Inside a camera pod, one removable carrier holds everything, and it comes out with the rear cap. There are two pods per robot, 400 carriers a year.

Distances run backward from the tilt axis. The carrier rests on two ledges 39.5 mm below the pod's axis, under rails that leave 2.3 mm of height and reach in to 53 mm either side of the middle. The pod's walls are 58 mm either side there. The cap's inner face is at 167.4 mm, with M3 threads at x = ±25, 23 mm below the axis; the seal before it opens 41.5 mm either side at the ledges' level.

It takes:
- a camera with 1/4-20 threads at -35 and -85
- a heater at 22, M3 at x = ±22
- a 40 mm fan at 62, blowing through the carrier, with two M3 screws at opposite corners of a 32 mm square
- a board at 122, M3 on 66 x 46 mm.

Camera and extras weigh 1.05 kg. The pod tilts up to 90°; allow bumps of 3 g.

The ledges and rails ask for a flat plate, so I use 2 mm 5052 sheet, which has 0.3 mm of play under the rails. It is 112 mm wide, leaving 2 mm to each wall. The rails hold it down at both edges, so it needs no flanges of its own there.

With the pod pointing up, the whole load and the carrier's own 0.17 kg rest on the cap: 1.22 x 9.81 x 3 = 36 N. A 74 mm wide foot, bent up at the back, lies flat on the cap and passes it on; two M3 screws hold it there. Its 3.8 mm holes allow for the bend's error. The plate narrows to the same 74 mm before the foot, to pass the seal's opening.

A 34 mm hole under the fan lets air circulate below the plate. The camera's holes are 6.8 mm for its 1/4-20 screws. Heater, fan and board get 4.2 mm holes for pressed-in M3 fasteners, so all are screwed on from above before the carrier slides in.

The model, in FreeCAD:

```python
"""Camera sled. Slides into the pod with the rear cap; y points backward from the tilt axis, and z = 0 is the plate's underside, on the ledges"""

import FreeCAD as App
import Part
from FreeCAD import Vector

SHEET_T, SHEET_R = 2, 2
POD_REAR = -165
POD_GAP = 2.4
POD_BOSS = 45.5
SLED_HALF = 56
SLED_Y, SLED_SCREWS, CAMERA_SCREWS, HEATER_AT, POD_FAN_AT = 6 - POD_BOSS, [(-25, -23), (25, -23)], (35, 85), -22, -62
POD_BOARD, POD_BOARD_AT, POD_FAN_SCREWS, HEATER_SCREWS = (76, 56), -122, [(-16, -16), (16, 16)], [(-22, 0), (22, 0)]
CLINCH = {3: (4.2, 6.3, 1.5), 4: (5.4, 7.9, 2), 5: (6.4, 8.7, 2)}  # self-clinching nuts: hole, body, height


def corners(length, width=None):
    return [(x * length / 2, y * (width or length) / 2) for x in (-1, 1) for y in (-1, 1)]


def shifted(points, by):
    return [(x + by[0], y + by[1]) for x, y in points]


def symmetric(half):
    """An outline from its +x half, given upward."""
    return [*half, *[(-p[0], *p[1:]) for p in reversed(half) if p[0]]]


def board_holes(size):
    return corners(size[0] - 10, size[1] - 10)


def face(points):
    return Part.Face(Part.makePolygon([Vector(*p) for p in [*points, points[0]]]))


def drills(points, diameter):
    """Cylinders through the plate."""
    return [Part.makeCylinder(diameter / 2, SHEET_T + 2, Vector(x, y, -1)) for x, y in points]


SLED_NUTS = shifted(POD_FAN_SCREWS, (0, -POD_FAN_AT)) + shifted(HEATER_SCREWS, (0, -HEATER_AT))

back = POD_GAP - POD_REAR
edge = back - SHEET_T - SHEET_R
bend = SHEET_T + SHEET_R

plate = face(symmetric([(SLED_HALF, -120), (SLED_HALF, edge - 27), (37, edge - 8), (37, edge)])).extrude(Vector(0, 0, SHEET_T))
plate = plate.makeFillet(5, [e for e in plate.Edges
                             if e.BoundBox.ZLength > 1 and abs(e.CenterOfMass.y + 120) < 0.01])

# rear flange, bent upward
root = face([(-37, edge, 0), (37, edge, 0), (37, edge, SHEET_T), (-37, edge, SHEET_T)])
curve = root.revolve(Vector(0, edge, bend), Vector(1, 0, 0), 90)
leg = Part.makeBox(74, SHEET_T, 20, Vector(-37, back - SHEET_T, bend))
leg = leg.makeFillet(3, [e for e in leg.Edges
                         if e.BoundBox.YLength > 1 and e.BoundBox.XLength < 1
                         and abs(e.CenterOfMass.z - bend - 20) < 0.01])
sled = plate.multiFuse([curve, leg]).removeSplitter()

holes = [Part.makeCylinder(3.8 / 2, SHEET_T + 2, Vector(-x, back + 1, z - SLED_Y), Vector(0, -1, 0)) for x, z in SLED_SCREWS]
holes += drills([(0, -z) for z in CAMERA_SCREWS], 6.8)  # 1/4-20 camera screws
holes += drills([(0, -POD_FAN_AT)], 34)
holes += drills(SLED_NUTS + shifted(board_holes(POD_BOARD), (0, -POD_BOARD_AT)), CLINCH[3][0])

result = sled.cut(holes)
Part.show(result)
```
